Shaking 3.5 kg on a radius of 0.75 mm at 1,250 rpm would walk a bench incubator across the table. Three crankshafts drive that mass, and each carries one of these weights to cancel a third of it: 3,500 x 0.75 / 3 = 875 g mm, opposite the crank's post.

Heights are from the bearing block's top face, radii from the shaft's axis.

- The shaft is 15.98 mm across, with a flat 7 mm from its axis on the post's side. A 17 mm shoulder supports the weight at height 4.
- On one shaft a pulley stands on the weight, at height 12.
- Screw heads on the block reach height 2.5.
- At one shaft a Hall sensor, up to height 10, faces the weight from a radius of 31 mm. It must sense magnetic metal pass once a turn.

The weight must not slip round the shaft in 10,000 hours of running. Yearly need is 1,800.

Balance asks for 875 g mm in a space 8 mm high and 31 mm in radius. Steel gives the mass and also triggers the sensor, so the part is cut by laser from 8 mm S235 plate.

The heavy side is a half disc of 29 mm radius. It gives 2/3 x 29³ x 8 x 0.00785 = 1,020 g mm. The hub's other half takes back about 110, which leaves about 910 g mm, 4% over the need. The disc's edge passes the sensor at 2 mm, while the hub stays some 16 mm away, so each turn gives one clear pulse.

The hub is 26 mm square with 8 mm corners. The bore is reamed to 16 mm for a close fit on the shaft. An M4 hole runs in from the light side and meets the shaft's flat, so its screw sets the weight opposite the post. From the flat to the hub's edge is 6 mm, and a 6 mm set screw ends flush. It has a locking patch, as the shaking could work a plain one loose and let the weight slip.

The model, in CadQuery:

```python
"""Counterweight."""

import cadquery as cq

COLLAR_D = 16
WEIGHT_T = 8
WEIGHT_R = 29
WEIGHT_HUB = 13


def make_counterweight():
    """910 g mm opposite the post: the three balance the 2.7 kg that orbits, and 0.9 kg of plates.

    Z = 0 is the weight's underside, at height 4 over the block; the post is towards +Y.
    """
    hub = (
        cq.Workplane("XY")
        .rect(2 * WEIGHT_HUB, 2 * WEIGHT_HUB)
        .extrude(WEIGHT_T)
        .edges("|Z")
        .fillet(8)
    )
    weight = (
        cq.Workplane("XY")
        .moveTo(-WEIGHT_R, 0)
        .threePointArc((0, -WEIGHT_R), (WEIGHT_R, 0))
        .close()
        .extrude(WEIGHT_T)
        .union(hub)
        .edges("|Z")
        .filter(lambda e: abs(e.Center().y) < 0.1)
        .fillet(2)
        .faces(">Z")
        .workplane(origin=(0, 0, 0))
        .hole(COLLAR_D)
    )
    screw = (
        cq.Workplane("XZ", origin=(0, WEIGHT_HUB, WEIGHT_T / 2))
        .circle(4 / 2)
        .extrude(WEIGHT_HUB)
    )
    return weight.cut(screw)


result = make_counterweight()
```
